- A grip by which one of two people lifts a spraying drone, 48 kg with its tank full. One grip sits on each side, above the frame.
- It joins two upright 6061 aluminium posts, each 8 mm thick, with holes of 18.2 mm in line. The posts' middles are 164 mm apart.
- Nothing may stand out past the posts' outer faces except a thin end plug.
- Load: half the weight, 235 N, doubled for a jerk to 470 N, anywhere between the posts.
- Held with wet gloves; must not turn in the hand.
- Outdoors, with pesticide and washing down.
- Quantity: 600 a year.

The posts' holes call for an 18 mm bar, which leaves 0.1 mm all round. A solid bar would carry the load with needless weight, so I use 6061-T6 tube with a 1.5 mm wall, sawn to length.

At 470 N in the middle, taking the posts as simple supports, the moment is 470 x 0.164 / 4 = 19.3 N m. Over a section modulus of 296 mm³ that is 65 N/mm², which the tube carries even where welding has softened it.

The length is 164 + 8 = 172 mm, so the ends finish flush with the posts' outer faces and are easy to reach with a weld. Welding also stops the bar from turning. Between the posts, 156 mm stay free for a gloved hand. The bar is powder-coated together with its posts.

The part in FreeCAD (millimetres):

```python
"""Handle bar."""

import FreeCAD as App
import Part
from FreeCAD import Vector

HANDLE_D = 18
HANDLE_WALL = 1.5
POST_T = 8
POST_Y = (-70, 94)
HANDLE_L = POST_Y[1] - POST_Y[0] + POST_T

bore = HANDLE_D - 2 * HANDLE_WALL

outer = Part.makeCylinder(HANDLE_D / 2, HANDLE_L)
inner = Part.makeCylinder(bore / 2, HANDLE_L)

result = outer.cut(inner)
Part.show(result)
```
